A bumper and landing foot for the front right motor of a racing quadcopter, 300 a year. It should meet gravel and gate posts before the motor does, chiefly from the front and right, and share a 50 N knock.

Measure from the motor axis; angles run from the tail (0 degrees) towards the craft's right (90).
- The motor stands on a round pad, 14.4 mm across and 3.0 mm thick. The arm leaves it at about 270 degrees, and its root fillets meet the pad's rim near 232 and -30 degrees.
- Two screw heads, 3.5 mm across and 1.1 mm high, already sit under the pad at 54 and 234 degrees on a 9 mm circle. They must keep bearing on the pad.
- Two M2 threads in the motor are free, at -36 and 144 degrees on the same circle.
- The rotor, 14.6 mm across, starts 3.2 mm above the pad.
- A 4.5 mm hole runs through the middle of the pad. The motor's shaft turns in it and ends 1.2 mm above the pad's underside.
- The motor's leads run out over the arm, at -81 degrees.

The foot is a shallow cup that goes on from below, printed in PETG on its floor, without support. PETG is tough but fairly stiff, so it spreads a knock more than it cushions it.

The floor is 1.2 mm thick. Two 4 mm holes let the motor's own screw heads through to the pad, where they lie just inside the floor. Two 2.2 mm holes take the screws that hold the guard, and the craft stands on their heads.

The wall is 1.8 mm thick with 0.2 mm of play round the pad. It runs from -28 to 233 degrees and so ends about where the arm's fillets begin. It stands 1.2 mm above the pad, which leaves 2 mm below the rotor.

Three lobes at 86, 134 and 182 degrees reach 12 mm from the axis, 4.7 mm further than the rotor, on the side that hits things first. A 3 mm hole in the middle drains the cup.

The model, in FreeCAD:

```python
"""Front right guard."""

import math
import FreeCAD as App
import Part
from FreeCAD import Vector

M2_CLEAR = 2.2
HEAD_CLEAR = 4.0
GUARD_FLOOR = 1.2
BOTTOM_T = 3.0
FRONT_LEADS = -81
PAD_R = 7.2
MOTOR_PCD = 9.0
GUARD_PLAY, GUARD_R, GUARD_H, GUARD_DRAIN = 0.2, 9.2, GUARD_FLOOR + BOTTOM_T + 1.2, 3.0
MOTOR_SCREW_WAYS, GUARD_SCREW_WAYS = (135, 315), (45, 225)  # from the leads
LOBE_AT, LOBE_R, LOBE_STEP, LOBE_WAY = 8.8, 3.2, 48, 46  # three bumper lobes, pointing away from the body
LOBE_FILLET = 0.6
FRONT_GUARD_WALL = (-28, 233)


def polar(r, angle):
    return Vector(r * math.cos(math.radians(angle)), r * math.sin(math.radians(angle)), 0)


def fillet_arc(a, b, centre):
    """The short arc from a to b around centre."""
    middle = ((a + b) * 0.5 - centre).normalize() * LOBE_FILLET
    return Part.Arc(a, centre + middle, b).toShape()


lobes = 180 - LOBE_WAY
wall = FRONT_GUARD_WALL
leads = FRONT_LEADS

start, end = wall

# Outline, counterclockwise: each lobe with its two fillets, then the guard circle up to the next lobe
to_guard, to_lobe = GUARD_R + LOBE_FILLET, LOBE_R + LOBE_FILLET
spread = math.degrees(math.acos((to_guard**2 + LOBE_AT**2 - to_lobe**2) / (2 * to_guard * LOBE_AT)))
ways = [lobes - LOBE_STEP, lobes, lobes + LOBE_STEP]
plan = []
for way, following in zip(ways, ways[1:] + [ways[0] + 360]):
    centre = polar(LOBE_AT, way)
    before, after = polar(to_guard, way - spread), polar(to_guard, way + spread)
    lobe_start = centre + (before - centre) * (LOBE_R / to_lobe)
    lobe_end = centre + (after - centre) * (LOBE_R / to_lobe)
    guard_end = polar(GUARD_R, way + spread)
    plan += [
        fillet_arc(polar(GUARD_R, way - spread), lobe_start, before),
        Part.Arc(lobe_start, polar(LOBE_AT + LOBE_R, way), lobe_end).toShape(),
        fillet_arc(lobe_end, guard_end, after),
        Part.Arc(guard_end, polar(GUARD_R, (way + following) / 2), polar(GUARD_R, following - spread)).toShape(),
    ]

guard = Part.Face(Part.Wire(plan)).extrude(Vector(0, 0, GUARD_H))
guard = guard.makeFillet(0.9, [e for e in guard.Edges if e.CenterOfMass.z > GUARD_H - 1e-3])
guard = guard.makeChamfer(0.7, [e for e in guard.Edges if e.CenterOfMass.z < 1e-3])

corners = [Vector(0, 0, 0)] + [polar(20, start + (end - start) * k / 6) for k in range(7)]
sector = Part.Face(Part.makePolygon(corners + corners[:1])).extrude(Vector(0, 0, GUARD_H))
guard = guard.common(sector.fuse(Part.makeCylinder(PAD_R, GUARD_H)).removeSplitter())

guard = guard.cut(Part.makeCylinder(PAD_R + GUARD_PLAY, GUARD_H, Vector(0, 0, GUARD_FLOOR)))
guard = guard.cut(Part.makeCylinder(GUARD_DRAIN / 2, GUARD_H))
for screw_ways, d in ((GUARD_SCREW_WAYS, M2_CLEAR), (MOTOR_SCREW_WAYS, HEAD_CLEAR)):
    for a in screw_ways:
        guard = guard.cut(Part.makeCylinder(d / 2, GUARD_H, polar(MOTOR_PCD / 2, leads + a)))

result = guard.removeSplitter()
Part.show(result)
```
